The neutral point of a 110 kV winding leaves its transformer through a bushing. This part is the bushing's outdoor insulator, and also the wall of its oil room.

- It stands upright between a metal flange below and a metal head above. Both have a seal recess 115 mm across and 3 mm deep, for a ring 99 mm inside and 4 mm thick; outside that recess the part bears on metal.
- A paper-wound core up to 84 mm across runs through it, with oil round it.
- A spring presses the stack together with 19 kN.
- The line may pull sideways with 1 kN, 377 mm above the part's top.
- Length 700 to 900 mm; creepage at least 2000 mm.
- Rain, dirt, −25 to +40 °C.
- 60 a year.

Creepage of 2000 mm on a body this short needs sheds. I take 780 mm of length with ten large sheds, 230 mm across, and nine small ones of 204 between them, 37 mm apart. The path along the surface comes to about 2290 mm. Each shed droops, so its underside stays drier, and the alternating sizes keep drips from bridging.

The trunk is 140 mm outside with a 95 mm bore, which leaves 5.5 mm of oil round the core. Its diameter also decides whether the stack stays seated. The line's pull makes 1 kN × 1157 mm = 1157 N·m at the foot. The stack would tip right over only at 19 kN × 70 mm = 1330 N·m, but the foot bears on a ring from 115 to 140 mm across, and the far edge of such a ring lifts at 19 kN × (140² + 115²) / (8 × 140) mm = 19 kN × 29.3 mm = 557 N·m. So as drawn the foot starts to gape at about 0.48 kN of pull, less than half of what the line may do, and its seal may then leak. Before the part is made, the spring, and what ties it down, must be changed to 50 kN: that holds the whole foot down to 1465 N·m, with some room for the seal's own push.

Glazed porcelain stands rain and dirt and is strong in compression, which is how the spring loads it. It is shaped, glazed and fired, then both ends are ground flat to bear on metal outside the seals.

The part in CadQuery (millimetres):

```python
"""Neutral porcelain."""

import math
import cadquery as cq

body, sheds, shed_d, trunk = 780, 10, 230, 140
SHED_RIM, SHED_RIM_R, SHED_STEP, SHED_DROOP = 11, 12, 13, 16
PORCELAIN_T = 22.5


def shed(profile, trunk, tip, z):
    """Continues the profile (r, z) up the trunk and around one shed."""
    drip = z - SHED_DROOP
    rim = drip + SHED_RIM
    slope = math.atan2(tip - (trunk + 3), z + 21 - rim)  # top of the shed, from vertical
    t = SHED_RIM_R * math.tan(slope / 2)
    return (
        profile.lineTo(trunk, z)
        .lineTo(trunk + 4, z + 4)
        .lineTo(tip - 2.5, drip)
        .lineTo(tip, drip + 2)
        .lineTo(tip, rim - t)
        .tangentArcPoint((tip - t * math.sin(slope), rim + t * math.cos(slope)), relative=False)
        .lineTo(trunk + 3, z + 21)
        .lineTo(trunk, z + 27)
    )


r, first = trunk / 2, 45
pitch = (body - first - 65) / (sheds - 1)

profile = cq.Workplane("XZ").moveTo(r - PORCELAIN_T, 0).lineTo(r, 0)
for k in range(2 * sheds - 1):
    profile = shed(profile, r, shed_d / 2 - SHED_STEP * (k % 2), first + k * pitch / 2)

result = (
    profile.lineTo(r, body)
    .lineTo(r - PORCELAIN_T, body)
    .close()
    .revolve(360, (0, 0, 0), (0, 1, 0))
)
```
